This part covers the foot of a drone's landing post and keeps spray and mud off the joint there. Measured from the post's axis and the top of the flat plate it stands on, the joint is a flange 70 mm across and 6 mm high with a hub 38 mm across and 24 mm high, and a screw head reaches out to 21.2 mm from the axis at a height of 15 mm; the post is 30 mm thick, and the cover must slide down it. The plate is 260 × 130 mm, an instrument case stands 72 mm from the axis beyond one long edge, and the next part on the post begins 139 mm up. It carries nothing but its own weight through hard landings, and the yearly number is ten.

The cover is a thin box, open below, with a hole in its roof for the post. Nothing loads it, so the walls are 1.6 mm of PA12. Printing from powder makes the closed shape in one piece, and ten a year would never pay for a mould.

The box is 75 mm square outside and just under 72 mm inside, which goes over the 70 mm flange with 0.9 mm at each side. It is 42 mm high, and its top edges slope at 45° over the last 6 mm. The hole is 30.6 mm, so the boot slides down the post but leaves only a 0.3 mm slit. Left open, that slit would let in water that runs down the post, and the boot, glued down all round, would hold it against the joint. So I close it with a 3 mm bead of neutral-cure silicone round the post once the boot is down. That kind gives off no acid to attack the aluminium post.

A landing shock tries to lift the boot, so I give it a thin foot, 78 mm wide and as long as the plate is wide. That leaves about 5,000 mm² to glue down.

The part in CadQuery (millimetres):

```python
"""Post boot."""

import cadquery as cq

SKID_SIZE = (260, 130)
POST_D = 30
BOOT, BOOT_H, BOOT_WALL, BOOT_CHAMFER = 75, 42, 1.6, 6

body = (
    cq.Workplane("XY")
    .rect(BOOT, BOOT)
    .extrude(BOOT_H - BOOT_CHAMFER)
    .edges("|Z")
    .fillet(2)
    .faces(">Z")
    .workplane(origin=(0, 0, 0))
    .rect(BOOT - 2 * BOOT_WALL, BOOT - 2 * BOOT_WALL)
    .extrude(BOOT_CHAMFER, taper=45)
)

# a foot across the plate's width, to glue down
foot = (
    cq.Workplane("XY")
    .rect(BOOT + 2 * BOOT_WALL, SKID_SIZE[1])
    .extrude(BOOT_WALL)
    .edges("|Z")
    .fillet(2)
)

cavity = (
    cq.Workplane("XY")
    .rect(BOOT - 2 * BOOT_WALL, BOOT - 2 * BOOT_WALL)
    .extrude(BOOT_H - BOOT_CHAMFER - BOOT_WALL)
    .faces(">Z")
    .workplane(origin=(0, 0, 0))
    .rect(BOOT - 3 * BOOT_WALL, BOOT - 3 * BOOT_WALL)
    .extrude(BOOT_CHAMFER, taper=45)
)

result = (
    body.union(foot)
    .cut(cavity)
    .faces(">Z")
    .workplane(origin=(0, 0, 0))
    .hole(POST_D + 2 * 0.3)  # slides down the post, and is then sealed to it with silicone
)
```
